- Leads a measuring string along one air muscle of a soft robot arm.
- Muscle: 29 mm across, a rubber tube of 26 mm outside diameter in a braid that stretches by up to 60 % and bends.
- String: 0.8 mm braided line, parallel to the muscle, 17 mm from its axis. It slides to and fro all the time.
- The guide may be attached to the braid only, must not stop it from stretching, and must not pierce the tube.
- Guides follow each other every 33.5 mm.
- They rub against whatever the arm wraps round, outdoors.
- 150 a year.

Glue would stiffen the braid under the guide, so I sew it on with 0.8 mm twine. Two ring-shaped tunnels, 20 degrees to each side of the string, lead the needle in and out of the braid. Both lie at the same height, so the guide holds the muscle at one station only and the braid can stretch freely beneath the rest. The rings' outer wall runs 2.2 mm below the muscle's surface, but the braid is only 1.5 mm thick, so a sharp needle could go 0.7 mm into the tube. Sew with a blunt one, which slides over the rubber, and keep it to the inner wall.

No drill makes such curved tunnels, and 150 pieces a year do not pay for a mould. Printing from PA12 powder makes them without supports, and nylon is tough enough for the sliding line. As printed it is grainy, though, and would fray the line, so the pieces must be vapour-smoothed, the string's hole and its mouths included.

The body is small, 14 mm wide and 7 mm long, with one side hollowed to the muscle's 14.5 mm radius so that it sits without rocking. The string's hole is 1.6 mm, twice the line, and its mouths are rounded by 0.4 mm because the line leaves at an angle when the arm bends. Outside the hole 1.2 mm of nylon remains, and the outer corners are rounded to 2 mm.

The part in build123d (millimetres):

```python
"""Tip guide. z runs along the muscle, whose axis is at x = 17; the string is at x = 34."""

import math
from functools import cache
from build123d import *

GUIDE_W = 7
STITCH_D, TWINE, STITCH_OUT, STITCH_ANGLE = 4, 0.8, 0.9, 20  # loops that sew a tip guide to its muscle's braid
SECTIONS = {  # muscles, their diameter and circle, the strings' first row and radius, guide pitch, greatest bend, and each length's bend and its direction
    "Base": dict(n=6, d=33, r=36, row=30, string=47, pitch=43, curl=90, bends=[(30, -108)] * 2 + [(5.2, 64)] * 5),
    "Middle": dict(n=6, d=30, r=32, row=30, string=42, pitch=43, curl=140, bends=[(9.5, -21)] * 8),
    "Tip": dict(n=3, d=29, r=17, row=0, string=34, pitch=33.5, curl=200, bends=[(3.5, -86)] * 11),
}
SIDES = (1, -1)


def polar(r, angle):
    return r * math.cos(math.radians(angle)), r * math.sin(math.radians(angle))


def guide_stitches(row):
    """Both lie at one station of the muscle, so that the braid stretches freely under the guide."""
    s = SECTIONS["Tip"]
    return [Rot(0, 0, 120 * row) * Pos(s["r"], 0, 0.6) * Pos(*polar(s["d"] / 2 + STITCH_OUT, side * STITCH_ANGLE)) for side in SIDES]


@cache
def tie_loop(d, cord):
    with BuildPart() as loop:
        Cylinder((d + cord) / 2, cord)
        Hole((d - cord) / 2)
    return loop.part


s = SECTIONS["Tip"]
with BuildPart() as guide:
    with BuildSketch():
        with Locations((s["string"] - 1.5, 0)):
            RectangleRounded(7, 14, 2)
        with Locations((s["r"], 0)):
            Circle(s["d"] / 2, mode=Mode.SUBTRACT)
        with Locations((s["string"], 0)):
            Circle(0.8, mode=Mode.SUBTRACT)
    extrude(amount=GUIDE_W / 2, both=True)
    fillet(guide.edges().filter_by(GeomType.CIRCLE).group_by(SortBy.RADIUS)[0], 0.4)
    with Locations(*guide_stitches(0)):
        add(tie_loop(STITCH_D + 0.7, TWINE + 0.7), mode=Mode.SUBTRACT)

result = guide.part
```
